A plug-in controller is seated, released and drawn out by one lever across its rear.

In mm: x from the controller's middle, y back from the rack's face, z from the unit's underside.
- The controller is 205 wide, and its ports fill the rear face up to z 85.3. They must stay reachable with the lever shut.
- Pivots of 3 at both sides, y 846, z 54.
- The fixed shelf below lies at z 42.3 to 43.5 and ends at y 854. It has slots at x ±103.45, 2.5 wide, y 844.5 to 849.65.
- The plug engages by 9.4. A hand force of 50 N must give at least 150 N on it, and opening the lever must part it fully.
- Shut, the lever is held by a captive M3 thumb screw, in a press-in ferrule of 5.6, at x 0, z 98, against a panel at y 839.4.
- The next controller's middle is 211.2 away.
- 3,000 a year.

The lever has to push at both sides at once, or the controller jams, so I make it a bail: two arms joined by a bar. It is 1.5 mm galvanised steel, laser cut because the arms' hooked outline is fine, then bent and drilled.

The bar lies at z 86.2 to 87.7, just over the ports, with an upright tab for the thumb screw. The arms stand 0.2 mm outside the controller's sides.

Each arm ends in a toe and a heel. The toe drops through the shelf's slot and bears on its rear edge, 11.6 mm below the pivot. The hand pushes at the bar, 33 mm above it, so 50 N gives 142 N at the toes and, with the hand's own push, 192 N on the plug. The heel stands 0.4 mm behind the shelf's end. Swung down, it pushes against that end and drives the controller out past the plug's 9.4 mm. The bar then hangs behind the controller as a handle.

Flared holes let the pivots' rivets finish flush.

CAD program (FreeCAD, mm):

```python
"""Ejector. Its hooked toes bear in the shelf's slots and press the controller home. Swung down, it is the bail that draws the controller out.

Its heels bear on the shelf's end: they unplug the controller, and as this goes in they raise the lever until the toes stand over their slots."""

import FreeCAD as App
import Part
from FreeCAD import Vector

T_CASE = 1.5
SIDES = (-1, 1)
D = 840.9
BACK = D - T_CASE
SHELF_Z = 42.3
DECK_Z = 86
SHELF_END = 854
NODE_HALF = 102.5
HINGE_Y = 846
HINGE_Z = 54
THUMB_Z = 98
FERRULE_D = 5.6
EJECT_OUT = 861
EJECT_X = NODE_HALF + 0.2 + T_CASE
EJECT_TOE = (-0.5, 3.6)
EJECT_HEEL = (SHELF_END - HINGE_Y + 0.4, 16)
HINGE_FLARE = 4.2

x, top, y = EJECT_X, DECK_Z + 0.2 + T_CASE, BACK + 2 * T_CASE + 1
(front, rear), (breast, back), sole = EJECT_TOE, EJECT_HEEL, SHELF_Z - HINGE_Z
toe = [(-5, 4), (-5, -2), (front, -8), (front, -12.1), (rear, -11.6), (rear - 1.4, -9)]
heel = [(breast, -6.5), (breast, sole), (back, sole), (back, -7), (7, 3.5)]
arm = [(y, top - 4), (y, top - 10), *[(HINGE_Y + u, HINGE_Z + v) for u, v in toe + heel], (EJECT_OUT, top - 10), (EJECT_OUT, top - 4)]


def prism(points, along):
    return Part.Face(Part.makePolygon(points + points[:1])).extrude(along)


# Sheets are bent square with an inside radius of one thickness.
def bend(sheet, along, outer, inner):
    for radius, corners in ((2 * T_CASE, outer), (T_CASE, inner)):
        middles = [corner + along * 0.5 for corner in corners]
        edges = [e for e in sheet.Edges if any((e.CenterOfMass - m).Length < 0.001 for m in middles)]
        sheet = sheet.makeFillet(radius, edges)
    return sheet


outer = [Vector(x, y, top), Vector(-x, y, top)]
inner = [Vector(T_CASE - x, y, top - T_CASE), Vector(x - T_CASE, y, top - T_CASE)]
along = Vector(0, EJECT_OUT - y, 0)
outline = [
    Vector(x, y, top - 5),
    *outer,
    Vector(-x, y, top - 5),
    Vector(T_CASE - x, y, top - 5),
    *inner,
    Vector(x - T_CASE, y, top - 5),
]
bridge = bend(prism(outline, along), along, outer, inner)

outer = [Vector(5 - x, BACK, top - T_CASE)]
inner = [Vector(5 - x, BACK + T_CASE, top)]
along = Vector(2 * (x - 5), 0, 0)
outline = [
    Vector(5 - x, BACK, 96),
    *outer,
    Vector(5 - x, EJECT_OUT, top - T_CASE),
    Vector(5 - x, EJECT_OUT, top),
    *inner,
    Vector(5 - x, BACK + T_CASE, 96),
]
lip = bend(prism(outline, along), along, outer, inner)

thumb = Part.makeBox(22, T_CASE, 14, Vector(-11, BACK, THUMB_Z + 0.5 - 7))
thumb = thumb.makeFillet(3, [e for e in thumb.Edges if e.BoundBox.YLength > T_CASE / 2])

arms = [prism([Vector(s * x, u, v) for u, v in arm], Vector(-s * T_CASE, 0, 0)) for s in SIDES]
body = bridge.multiFuse([lip, thumb] + arms)

for s in SIDES:
    hinge, inward = Vector(s * x, HINGE_Y, HINGE_Z), Vector(-s, 0, 0)
    body = body.cut(Part.makeCylinder(1.5, 3, hinge, inward))
    body = body.cut(Part.makeCone(HINGE_FLARE / 2, 0, HINGE_FLARE / 2, hinge, inward))

body = body.cut(Part.makeCylinder(FERRULE_D / 2, 2 * T_CASE, Vector(0, BACK, THUMB_Z), Vector(0, 1, 0)))

result = body.removeSplitter()
Part.show(result)
```
